Sheets for the 175 mm long stator core of an eight-pole servo motor; 700,000 a year.
- Outside: an aluminium housing bored 176 mm, -0.04/0. The core must still grip at 100 °C, against 140 N m, with no key.
- Inside: a rotor 114 mm across, with 1 mm of air round it.
- The gap field is 0.85 T over 38 mm of arc per pole, and turns at 133 Hz.
- 36 coil sides at 10 degree pitch, each of 33 wires of 1.32 mm, inserted from the bore. Insulation takes 0.65 mm along the slot walls.
- The stack is joined by weld seams along its outside, which must not touch the housing.

At 133 Hz, 0.5 mm M400-50A keeps eddy losses moderate, and 700,000 sheets a year pay for a progressive die.

The outside is 176.24 mm, a grip of 0.24 to 0.28. Aluminium outgrows steel by 0.16 mm up to 100 °C, so at least 0.08 remains. The bore is 116.

Teeth are parallel and 5 mm wide: a slot pitch of 10.1 mm at 0.85 T gives 1.7 T in them. Slots end at radius 78 and leave 10.1 mm of yoke, which carries half a pole's flux at 1.6 T. The slots widen outward between the teeth, and their bottom corners have R1.5. Their 3 mm mouths pass the 1.32 mm wires but hold a closing strip back.

Six grooves of 2.5 mm radius in the rim take the weld beads below the surface. Each lies behind a tooth, where the yoke has most iron.

The model, in CadQuery:

```python
"""Stator lamination."""

from math import cos, radians, tan
import cadquery as cq

SHEET_T = 0.5  # strip M400-50A to EN 10106, varnished on both sides, for stator and rotor
STATOR_D = 176
STATOR_BORE = 116
SHRINK_FIT = 0.24
SLOTS, TOOTH_W, SLOT_MOUTH, SLOT_FROM, SLOT_TO, SLOT_R = 36, 5, 3, 60, 78, 1.5
SLOT_ANGLE = 360 / SLOTS
WELDS, WELD_GROOVE = 6, 5


def slope(angle):
    return tan(radians(angle))


def slot_side(radius):
    """Half the width of a slot between parallel teeth."""
    return radius * slope(SLOT_ANGLE / 2) - TOOTH_W / 2 / cos(radians(SLOT_ANGLE / 2))


SLOT = [
    (STATOR_BORE / 2 - 1, -SLOT_MOUTH / 2),
    (SLOT_FROM - 1, -SLOT_MOUTH / 2),
    (SLOT_FROM, -slot_side(SLOT_FROM)),
    (SLOT_TO, -slot_side(SLOT_TO)),
    (SLOT_TO, slot_side(SLOT_TO)),
    (SLOT_FROM, slot_side(SLOT_FROM)),
    (SLOT_FROM - 1, SLOT_MOUTH / 2),
    (STATOR_BORE / 2 - 1, SLOT_MOUTH / 2),
]
STATOR_R = (STATOR_D + SHRINK_FIT) / 2

slot = (
    cq.Workplane("XY")
    .polyline(SLOT)
    .close()
    .extrude(SHEET_T)
    .edges("|Z")
    .edges(">>X[-2]")
    .fillet(0.5)
    .edges("|Z")
    .edges(">X")
    .fillet(SLOT_R)
)

sheet = (
    cq.Workplane("XY")
    .circle(STATOR_R)
    .circle(STATOR_BORE / 2)
    .extrude(SHEET_T)
    .polarArray(STATOR_R, SLOT_ANGLE / 2, 360, WELDS)  # the weld beads lie in these grooves
    .circle(WELD_GROOVE / 2)
    .cutBlind(SHEET_T)
    .polarArray(0, 0, 360, SLOTS)
    .eachpoint(slot.val(), combine="cut")
)

result = sheet
```
